- Job: joins the tops of the front and rear legs on one side of a grill cart, so that the firebox does not sway fore and aft.
- Datum: the firebox's vertical axis, and the floor.
- Ends: two upright steel plates, 3 mm thick, whose facing sides are 152.9 mm in front of and behind the axis. A leg is welded to the far side of each. The joints are centred 214 mm out and 767 mm up.
- Firebox: a round wall of 224 mm radius. Mounting nuts at 784 mm height, about 118 mm in front of and behind the axis, must stay within a spanner's reach.
- Room: 759 to 790 mm high and up to 265 mm out, clear of two 17 mm screw wells 256 mm out and 90 mm to each side of the axis, and of the housing's ribs, which start 251 mm out, 30 mm and 130 mm to each side.
- Load: 25 N fore and aft at one foot, 0.77 m below: 19 N·m at a joint.
- Outdoors, hidden in a housing.
- 200,000 a year.

A straight bar between the joints would run through the firebox: its centre line is 214 mm out and the wall 224 mm. So the piece has to bow outwards.

I choose 14 × 2 mm mild steel tube, S235, which welds readily to the plates. Its section modulus is 199 mm³, so 19 N·m gives 96 MPa, well under the yield of 235 MPa.

Each end runs straight for 22 mm, then two opposite 35° bends carry the tube out by 28 mm. The middle lies 242 mm out, which leaves 11 mm to the firebox wall, lets a spanner in, and passes inside the screw wells and, by 2 mm, the ribs. All four bends have the same 28 mm radius, two diameters, so one bending tool makes them. The ends are cut square and meet the plates flat. The tube is powder coated after welding, with the legs.

CAD program (CadQuery, mm):

```python
"""Side tube.

The origin is the middle of one end, 214 mm out from the firebox's axis and 767 mm up.
X runs to the other end, -Y points away from the firebox, Z points up.
"""

import cadquery as cq
from math import cos, radians, sin

leg_d = 38.1
leg_y = 175
tie_d = 14
tie_wall = 2
tie_bow = 28
tie_angle = 35
tie_end = 22
rail_t = 3.04
arm_y = leg_y - leg_d / 2
tie_bend = 2 * tie_d

bend_x = tie_bend * sin(radians(tie_angle))
bend_y = tie_bend * (1 - cos(radians(tie_angle)))
slant_y = tie_bow - 2 * bend_y
slant_x = slant_y * cos(radians(tie_angle)) / sin(radians(tie_angle))
middle = 2 * (arm_y - rail_t - tie_end - 2 * bend_x - slant_x)

path = (
    cq.Workplane("XY")
    .line(tie_end, 0)
    .tangentArcPoint((bend_x, -bend_y))
    .line(slant_x, -slant_y)
    .tangentArcPoint((bend_x, -bend_y))
    .line(middle, 0)
    .tangentArcPoint((bend_x, bend_y))
    .line(slant_x, slant_y)
    .tangentArcPoint((bend_x, bend_y))
    .line(tie_end, 0)
    .wire()
)

result = (
    cq.Workplane("YZ")
    .circle(tie_d / 2)
    .circle(tie_d / 2 - tie_wall)
    .sweep(path)
)
```
